- A row of six hard-cased battery packs, 24 kg together, stands strapped on a shelf in a flying machine. This part stops the row's top from knocking against the frame at either end.
- The end pack's face is 172 mm wide. Its top edge is 20 mm above the underside of the frame's cross member.
- The cross member is a flat painted aluminium face, 25 mm high and 200 mm wide between the side rails.
- The gap between pack and cross member is 11.5 to 12 mm. Packs are lifted in and out from above.
- Worst push: the row's whole weight, 240 N.
- Dry, warm from the packs; 16 a year.

At 16 a year a plain block cut from rubber sheet is the obvious answer, and the gap picks the sheet: 10 mm. That leaves 1.5 to 2 mm, so a pack slides past on its way in, yet can't gather speed before it meets the rubber.

It is 20 mm high, the full height over which pack and cross member face each other, and 150 mm long, which keeps it within the pack's 172 mm face. Over that area 240 N is only 0.08 MPa, so the rubber barely yields and the case isn't marked.

The corners are rounded by 3 mm. EPDM stands warmth and outdoor air. The back is flat for glue, so the frame needs no holes.

The model, in build123d:

```python
"""Pack buffer."""

from build123d import *

BUFFER = (150, 20, 10)
Z = Vector(0, 0, 1)


def outline(corners, holes=(), radius=0):
    """A flat shape from its corners, with round holes (x, y, diameter)."""
    with BuildSketch() as shape:
        with BuildLine():
            Polyline(*corners, close=True)
        make_face()
        if radius:
            fillet(shape.vertices(), radius)
        for x, y, d in holes:
            with Locations((x, y)):
                Circle(d / 2, mode=Mode.SUBTRACT)
    return Sketch([f if f.normal_at().Z > 0 else -f for f in shape.faces()])


def box_corners(x0, x1, y0, y1):
    return [(x0, y0), (x1, y0), (x1, y1), (x0, y1)]


def plate(shape, thickness):
    with BuildPart() as piece:
        extrude(shape, thickness, dir=Z)
    return piece.part


x, y = BUFFER[0] / 2, BUFFER[1] / 2

result = plate(outline(box_corners(-x, x, -y, y), radius=3), BUFFER[2])
```
